Two of these strips, one along the top edge and one along the bottom edge of an upright web 0.225 mm thick, stiffen the arm that carries a tiny robot's camera actuator; that makes twenty a year. Taking x to the rear from the front post and y to the right from the web's mid-plane, the arm slides down a 0.3 mm post at (0, -0.26) and a 0.5 mm post at (13.4, -0.36), and the web has tabs 0.7 mm long and 0.1 mm high at x 3.9, 8.5 and 11.1. At full travel the actuator pushes the arm's front end sideways with 0.025 N, 12 mm ahead of its root, and the pair may yield no more than 0.05 mm; the root's block stands beyond y 0.7, and its caps are glued on the flanges from x 11.6 to 13.3.

Sideways stiffness decides this part. Two strips of aluminium, 0.8 mm wide and 0.1 mm thick, have I = 2 x 0.1 x 0.8³/12 = 0.0085 mm⁴. At 70 GPa, FL³/3EI gives 0.024 mm; the notches add about 0.01 mm, which stays within the 0.05 mm allowed. A plastic laminate of a tenth of that modulus would miss by far.

Width counts by its cube, so the strip runs from the web's left face to y 0.69, just short of the root's block. It continues to x 13.3, under the whole length of the caps, so that they can hand over the root's moment.

Three notches, 0.72 mm long and open to the edge, take the web's tabs; their depth is the web's thickness. At each end an eye with a 0.2 mm rim threads on its post with 0.04 mm of play, which lines up the arm before gluing. The strip is laser cut from 0.1 mm 5052-H32 and anodised.

The part in CadQuery (millimetres):

```python
"""Arm flange. Here x = 0 lies 5.9 mm behind the front post's axis; y = 0 is the web's mid-plane."""

import math
import cadquery as cq

carbon_t = 0.1
web_film_t = 0.025
web_t = 2 * carbon_t + web_film_t
glue_gap = 0.02                     # across a glued slot
rod_play = 0.04                     # across a glued rod, post or leg
post_d, rod_d = 0.5, 0.3
front_post_at = (-5.9, -web_t / 2 - rod_d / 2)
rear_post_at = (7.5, -web_t / 2 - post_d / 2)
flange_x, flange_w = (-5.7, 7.4), 0.8       # they run on under the root caps, which hand them the bender's moment
flange_y = (-web_t / 2, flange_w - web_t / 2)
flange_tabs_x, flange_tab_l = (-2.0, 2.6, 5.2), 0.7
eye_rim = 0.2                       # round the flanges' eyes, which thread on the two posts


def span(xs, ys):
    """A rectangle between two x and two y."""
    return (
        cq.Workplane("XY")
        .center(sum(xs) / 2, sum(ys) / 2)
        .rect(abs(xs[1] - xs[0]), abs(ys[1] - ys[0]))
        .extrude(carbon_t)
    )


def disc(place, d):
    return cq.Workplane("XY").center(*place).circle(d / 2).extrude(carbon_t)


flange = span(flange_x, flange_y)
for place, d in ((front_post_at, rod_d), (rear_post_at, post_d)):
    flange = (
        flange
        .union(disc(place, d + rod_play + 2 * eye_rim))
        .union(span((place[0], place[0] - math.copysign(d + eye_rim, place[0])), (place[1], web_t / 2)))
        .cut(disc(place, d + rod_play))
    )

tab_slots = (
    cq.Workplane("XY")
    .pushPoints([(x, 0) for x in flange_tabs_x])
    .rect(flange_tab_l + glue_gap, web_t)
    .extrude(carbon_t)
)

result = flange.cut(tab_slots)
```
